- A hand-turned lock for a drone's folding arm. It waits on the arm's tube, then slides over the hinge and holds it straight.
- Distances run outward from the hinge pin, in mm.
- Up to 7.2 the closed hinge's lugs stand out round the pin. From there it is 28.6 across to 36, then tapers at 12° per side to 40. Beyond it lie a collar, 26 across, from 43 to 46, and then the tube, 25 across.
- The fixed half has three ridges at 14.5, 21 and 27.5: 2.5 wide, 80° long, 30.8 across, right-hand, 6.5 lead. A fourth, only 12° long, stands at 34.6, in line with their anticlockwise ends as seen from the rotor.
- The moving half has eleven flutes side by side at 31, 1.3 wide, 0.35 deep and 6° apart, to hold the lock where it comes tight. Seen from the rotor, they lie 114° to 174° anticlockwise of the ridges' middle.
- It must not slide by itself on the tube; a 25 x 1.5 O-ring is allowed.
- A 20 N sideways knock at the rotor, 308 out, tries to fold the arm.
- Cold or gloved hands, rain, grit.
- 400 a year.

The knock makes 20 x 308 = 6,200 N mm about the pin. Held at the taper, 38 mm out, that is about 160 N, which pulls the ring there with only about 4 MPa. Nylon is strong enough, and sintered PA12 can have inner lugs and a built-in spring without tooling.

Three lugs, 76° long, pass beside the ridges as the sleeve slides on. About a quarter turn then draws it along the 6.5 mm lead until its 12° cone wedges both halves together. A printed cone isn't true enough to share that load, so it is printed with 0.4 mm of stock and bored on the lathe.

With 2.3 mm lugs alone, the sleeve can also turn in between the ridges 6.5 mm short of home. The cone then wedges nothing, the catch finds no flute, and the arm can work loose in flight. So the lug nearest the mouth is filled out to the mouth. It is 4.6 mm wide at the end that leads and 5.9 mm at the other, so it can't enter the 4 mm between ridges, and turning harder only jams it. To carry it, the mouth reaches to 8 mm from the pin. That leaves 0.8 mm to the hinge's lugs, or 0.15 mm with the catch in the last flute.

A finger 1.5 mm thick is cut free under the outer skin. At rest its nose would reach 0.5 mm below the hinge's surface, so it stays pressed into the 0.35 mm flutes and keeps vibration from unwinding the thread. The skin outside protects it from knocks.

The body is 47 mm long and swells to about 40 mm across, with two rows of grooves for gloved fingers. A groove in the lip holds the O-ring.

CAD program (CadQuery, mm):

```python
"""Sleeve."""

import math
import cadquery as cq

TUBE_D = 25
STUB_R = 14.3
SHELL_END = 40
FIRST_RIDGE = 14.5
THREAD_LEAD = 6.5
RIDGE_R = 15.4
RIDGE_WIDE = 2.5
RIDGES = [FIRST_RIDGE + k * THREAD_LEAD for k in range(3)]
CONE_START, CONE_ANGLE = 36, 12  # the sleeve wedges both halves of the hinge together here
LUG_ARC, LUG_WIDE, LOCK_TURN = 76, 2.3, -90
CONE_PINCH = 0.02
CATCH_AT, CATCH_X, CATCH_ROOT, CATCH_THICK, CATCH_BITE, CATCH_NOSE = 60, 31, 20, 1.5, 0.5, (1.4, 2)
SLEEVE_MOUTH, SLEEVE_LIP, SLEEVE_HOME = -39, 8, 47


def polar(r, degrees):
    return (r * math.cos(math.radians(degrees)), r * math.sin(math.radians(degrees)))


def sector(r0, r1, middle, width, z0, z1):
    """Part of a ring, by its middle and width in degrees, between two heights."""
    a, b = middle - width / 2, middle + width / 2
    return (
        cq.Workplane("XY", origin=(0, 0, z0))
        .moveTo(*polar(r0, a))
        .threePointArc(polar(r0, middle), polar(r0, b))
        .lineTo(*polar(r1, b))
        .threePointArc(polar(r1, middle), polar(r1, a))
        .close()
        .extrude(z1 - z0)
    )


def thread(r0, r1, height, wide, middle, arc):
    """A stretch of a right-hand square thread, by the height, azimuth and width in degrees of its middle."""
    rise = THREAD_LEAD * arc / 360
    return (
        cq.Workplane("XZ")
        .center((r0 + r1) / 2, 0)
        .rect(r1 - r0, wide)
        .sweep(cq.Wire.makeHelix(THREAD_LEAD, rise, r0), isFrenet=True)
        .rotate((0, 0, 0), (0, 0, 1), middle - arc / 2)
        .translate((0, 0, height - rise / 2))
    )


def cone_r(x):
    return STUB_R - (x - CONE_START) * math.tan(math.radians(CONE_ANGLE))


def sleeve_cone():
    """Radius and height of its narrow and its wide end."""
    return [(cone_r(x) - CONE_PINCH, x - SLEEVE_HOME) for x in (SHELL_END + 0.8, CONE_START + 0.5)]


def make_sleeve():
    """Z runs outward along the arm from the lip's inner face, which lies 47 from the hinge pin when locked; X runs through the catch. It slides on beside the fixed half's ridges; about a quarter turn draws its cone tight, and the catch holds it in the moving half's flutes. The cone is drawn as bored, without its stock."""
    bore, lip, lugs = RIDGE_R + 0.3, TUBE_D / 2 + 0.25, 180 - LOCK_TURN - CATCH_AT
    cone, (wide, long) = sleeve_cone(), CATCH_NOSE
    root, nose = CATCH_ROOT - SLEEVE_HOME, CATCH_X - SLEEVE_HOME

    sleeve = (
        cq.Workplane("XZ")
        .polyline(
            [
                (bore + 0.1, SLEEVE_MOUTH + 0.6),
                (bore + 0.7, SLEEVE_MOUTH),
                (18, SLEEVE_MOUTH),
                (19.8, SLEEVE_MOUTH + 3.5),
                (20.2, -12),
                (16.5, -3),
                (15.8, SLEEVE_LIP - 1),
                (15, SLEEVE_LIP),
                (lip, SLEEVE_LIP),
                (lip, 5.1),
                (13.75, 5.1),
                (13.75, 2.9),
                (lip, 2.9),
                (lip, 0),
                (cone[0][0], 0),
                *cone,
                (bore, cone[1][1]),
            ]
        )
        .close()
        .revolve(360, (0, 0, 0), (0, 1, 0))
    )
    sleeve = sleeve.edges("%CIRCLE").filter(lambda e: round(e.radius(), 3) in (19.8, 16.5)).fillet(3)
    sleeve = sleeve.edges("%CIRCLE").filter(lambda e: round(e.radius(), 3) == 20.2).fillet(5)

    for x in RIDGES:
        sleeve = sleeve.union(
            thread(STUB_R + 0.25, bore + 0.5, x - (RIDGE_WIDE + LUG_WIDE) / 2 - SLEEVE_HOME, LUG_WIDE, lugs, LUG_ARC)
        )
    # fills the first lug out to the mouth: too wide to turn in between two ridges
    first_lug = RIDGES[0] - (RIDGE_WIDE + LUG_WIDE) / 2 - SLEEVE_HOME
    sleeve = sleeve.union(sector(STUB_R + 0.4, bore + 0.8, lugs, LUG_ARC - 2, SLEEVE_MOUTH, first_lug))
    sleeve = sleeve.union(
        sector(STUB_R + 0.25, bore + 0.5, lugs + 180, LUG_ARC, SLEEVE_MOUTH + 1, SLEEVE_MOUTH + 6)
    )

    start, end = STUB_R - CATCH_BITE + wide / 2, bore + 0.5
    sleeve = sleeve.union(
        cq.Workplane("XY", origin=((start + end) / 2, 0, nose - long / 2))
        .slot2D(end - start + wide, wide)
        .extrude(long)
    )

    # frees the catch under the skin
    sleeve = sleeve.cut(sector(bore + CATCH_THICK, bore + CATCH_THICK + 0.8, 0, 34, root, nose + 2.5))
    for way in (1, -1):
        sleeve = sleeve.cut(sector(bore - 0.1, bore + CATCH_THICK, way * 15.5, 3, root, nose + 2.5))
    sleeve = sleeve.cut(sector(bore - 0.1, bore + CATCH_THICK + 0.8, 0, 34, nose + 2.5, nose + 3.3))

    grips = (
        cq.Workplane("XY", origin=(0, 0, SLEEVE_MOUTH))
        .pushPoints([polar(20.2, middle - CATCH_AT + 9 * k) for middle in (0, 180) for k in range(-6, 7)])
        .circle(1)
        .extrude(-8 - SLEEVE_MOUTH)
    )
    return sleeve.cut(grips)


result = make_sleeve()
```
